- Joins guides, motor and load carrier of a linear stage. Datum: centre, on the guide blocks' tops; x along travel.
- Blocks: centres (±40, ±42), 34 wide, M4 on 26 × 26; grease ports at (±65, ±42).
- Coil unit: 108 × 49, seat at z = 10, M4 threads at (±24, ±10); pulls down 450 N.
- Load carrier: rests at z = 17; M5 at (±52, ±39), 4 mm dowels at (30, ±39).
- Side covers: flanges from z = 14 to 16, 93 apart; 137 free below them.
- Buffers: at y ±12.5, z = 4, meeting the plate at x ±60; 6.5 kN a pair.
- Read head bracket: face y = 57, M3 at x ±6.5, z = 6.
- Motor leads rise at (−29.5, −20.5); a 4 mm encoder cable climbs from (0, 47) to (−17.5, 30).
- Five M3 points on top for earths and clips.
- 400 a year.

Milled 6061-T6 is light and carries motor heat to the load carrier. Block seats, motor seat and a 3 mm shoulder that aligns the front blocks are cut in one set-up, so they stay true to each other.

The plate is 17 thick. Its neck is 91 wide and its feet 13 high, which leaves 1 mm to the side covers' flanges all round.

The motor pocket leaves a 7 mm web. Under 450 N it sags 450 × 50³/(48 × 69,000 × 110 × 7³/12), about 5 µm.

End notches put the struck faces at x ±60, with 5 mm of wall before the pocket. Taken as a cantilever, the wall sees 6,500 × 6/(50 × 5²/6), about 190 MPa, below the yield of about 275.

A curved 8 mm slot lets the encoder cable climb gently, and a rear notch seats the bracket. Grease passes through 2.5 holes with O-ring seats on top.

The model, in CadQuery:

```python
"""Carriage plate. Joins the blocks and the coil unit; its neck rises between the side covers."""

import cadquery as cq

CLEAR = {2.5: 2.9, 3: 3.4, 4: 4.5, 5: 5.5, 6: 6.6}
TAP_DRILL = {2.5: 2.05, 3: 2.5, 4: 3.3, 5: 4.2, 6: 5}
BORE = {4: 8, 5: 10}
RUN_OUT = 2.5  # drilled hole beyond a blind thread


def mirrored(points):
    return [(side * u, v) for side in (-1, 1) for u, v in points]


def grid(us, vs):
    return [(u, v) for v in vs for u in us]


OPENING = 93
BUFFER_L = 20
CRUSH_ROOM = 10  # the carriage meets the buffers this far from the end plate, and rests there
BED_Z = 11
SEAT_Z = 20
RAIL_Y = 42
BLOCK_X = 40
BLOCK_W = 34
GUIDE_H = 24
BLOCK_GRID = 26
BLOCK_PORT = 25
POLE = 12
MAGNET_T = 3
STACK = 35
IRON_T = 5
BAND_T = 0.3
AIR_GAP = 0.7
MAGNET_Z = BED_Z + IRON_T
TOOTH_PITCH = POLE * 4 / 3
TEETH = [(i - 2.5) * TOOTH_PITCH for i in range(6)]
TOOTH_W = 5
CORE_L = 104
CORE_H = 34
SLEEVE_T = 0.3
RESIN = 2
CUT_PLAY = 0.3
EYE_R = 1
EYE_W, EYE_L = TOOTH_W + CUT_PLAY, STACK + CUT_PLAY + EYE_R
COIL_BUILD = (TOOTH_PITCH - RESIN - EYE_W) / 2 - SLEEVE_T
BAR_XS = (TEETH[1], TEETH[4])
BAR_YS = (-10, 10)
MOTOR_SCREWS = grid(BAR_XS, BAR_YS)
POT_L = CORE_L + 2 * RESIN
POT_W = 49
COIL_END = (EYE_L + COIL_BUILD) / 2 + SLEEVE_T
CORE_Z = MAGNET_Z + MAGNET_T + BAND_T + AIR_GAP
CARRIAGE_L = 140
SADDLE_Z = 61
FEED_X = BLOCK_X + BLOCK_PORT
FEEDS, FEED_D = grid((-FEED_X, FEED_X), (-RAIL_Y, RAIL_Y)), 2.5  # down to the blocks
SEAL_D, SEAL_DEPTH = 5.2, 0.8  # seat of an O-ring 3 x 1
SADDLE_SCREWS, SADDLE_THREAD, HEAD_SINK = grid((-52, 52), (-39, 39)), 11, 5.5
DOWELS = grid([30], (-39, 39))
DOWEL_TIGHT = 3.97
DOWEL_DEPTH = 10
PLATE_Z, PLATE_W, FOOT_T, NECK_W, DATUM_H = SEAT_Z + GUIDE_H, 128, 13, OPENING - 2, 3
PLATE_T, DATUM_Y = SADDLE_Z - PLATE_Z, RAIL_Y + BLOCK_W / 2
LEAD_HOLE, LEAD_D = (-29.5, -COIL_END), 8  # for the motor leads
CABLE_SLOT, CABLE_SLOT_W = [(0.5, 47), (-6, 36), (-17.5, 30)], 8  # the encoder cable climbs through it, clear of the rail
MOTOR_ROOM, MOTOR_ROOM_H, MOTOR_SINK = (POT_L + 2, POT_W + 1, 6), CORE_Z + CORE_H - PLATE_Z, 4.5
STOP_X, STRIKER_Y = CARRIAGE_L / 2 + CRUSH_ROOM - BUFFER_L, 23
NOTCH = (CARRIAGE_L - 2 * STOP_X, 54, 6)
BLOCK_SEATS = [(-DATUM_Y, -STRIKER_Y), (STRIKER_Y, PLATE_W / 2)]  # the front blocks bear on a shoulder
BLOCK_XS = [s * BLOCK_X + t * BLOCK_GRID / 2 for s in (-1, 1) for t in (-1, 1)]
INNER_SCREWS, OUTER_SCREWS = [grid(BLOCK_XS, (-y, y)) for y in (RAIL_Y - BLOCK_GRID / 2, RAIL_Y + BLOCK_GRID / 2)]
BRACKET_XS = (-6.5, 6.5)
BRACKET_Y = 57
BRACKET_Z = 6
BRACKET_THREAD = 7
HEAD_NOTCH = (34, PLATE_W - 2 * BRACKET_Y, 6)
BRACKET_SCREWS = grid([BRACKET_Z], BRACKET_XS)  # z and x
PLATE_EARTHS = [(-13.5, -33.5, 55), (-19, -28.5, 220), (-10.5, 13.5, 195)]  # x, y and turn of the lugs for socket, arm and saddle
CLIP_SCREWS = [(-17, -14, 0), (-23.5, 17.5, 34)]  # x, y and turn: motor leads, encoder cable
WIRING_HOLES = [at[:2] for at in PLATE_EARTHS + CLIP_SCREWS]
WIRING_THREAD = PLATE_T - MOTOR_ROOM_H + 1  # M3; those over the motor's room go right through
ON_FLOOR = (True, True, False)


def level(z):
    return cq.Workplane("XY", origin=(0, 0, z))


def rounded_block(length, width, radius, height):
    return cq.Workplane("XY").box(length, width, height).edges("|Z").fillet(radius)


def tap(part, plane, points, d, depth):
    """Cuts blind tapped holes."""
    return (
        part.copyWorkplane(plane)
        .pushPoints(points)
        .hole(d, depth)
        .pushPoints(points)
        .hole(TAP_DRILL[d], depth + RUN_OUT)
    )


plate = level(-DATUM_H).rect(CARRIAGE_L, PLATE_W).extrude(DATUM_H + PLATE_T)
for x, y in mirrored([(CARRIAGE_L / 2, 0)]):  # the buffers strike the floors of these notches
    plate = plate.cut(rounded_block(*NOTCH, 3 * PLATE_T).translate((x, y, 0)))
plate = plate.cut(rounded_block(*HEAD_NOTCH, 3 * PLATE_T).translate((0, PLATE_W / 2, 0)))

plate = plate.cut(
    level(FOOT_T)
    .pushPoints(grid([0], (-PLATE_W / 2, PLATE_W / 2)))
    .box(CARRIAGE_L, PLATE_W - NECK_W, PLATE_T, centered=ON_FLOOR)
)
for near, far in BLOCK_SEATS:
    plate = plate.cut(
        level(-DATUM_H)
        .center(0, (near + far) / 2)
        .box(CARRIAGE_L, far - near, DATUM_H, centered=ON_FLOOR)
    )
plate = plate.cut(rounded_block(*MOTOR_ROOM, 2 * MOTOR_ROOM_H))

top = level(PLATE_T)
plate = (
    plate.copyWorkplane(level(FOOT_T))
    .pushPoints(OUTER_SCREWS)
    .cboreHole(CLEAR[4], BORE[4], HEAD_SINK)
    .copyWorkplane(top)
    .pushPoints(INNER_SCREWS)
    .cboreHole(CLEAR[4], BORE[4], HEAD_SINK)
    .pushPoints(MOTOR_SCREWS)
    .cboreHole(CLEAR[4], BORE[4], MOTOR_SINK)
    .pushPoints(FEEDS)
    .cboreHole(FEED_D, SEAL_D, SEAL_DEPTH)
    .pushPoints([LEAD_HOLE])
    .hole(LEAD_D)
)

start, middle, end = CABLE_SLOT
plate = plate.cut(
    level(0)
    .moveTo(*start)
    .threePointArc(middle, end)
    .offset2D(CABLE_SLOT_W / 2)
    .extrude(PLATE_T)
)

plate = (
    plate.copyWorkplane(top)
    .pushPoints(DOWELS)
    .hole(DOWEL_TIGHT, DOWEL_DEPTH)
    .pushPoints(DOWELS)  # the reamer's pilot, and a vent
    .hole(2 * 1.9, DOWEL_DEPTH + 0.5)
    .copyWorkplane(level(PLATE_T - DOWEL_DEPTH - 0.5))
    .pushPoints(DOWELS)
    .cskHole(FEED_D, 2 * 1.9, 118)
)

plate = tap(plate, top, SADDLE_SCREWS, 5, SADDLE_THREAD)
plate = tap(plate, top, WIRING_HOLES, 3, WIRING_THREAD)
plate = tap(plate, cq.Workplane("ZX", origin=(0, BRACKET_Y, 0)), BRACKET_SCREWS, 3, BRACKET_THREAD)

result = plate
```
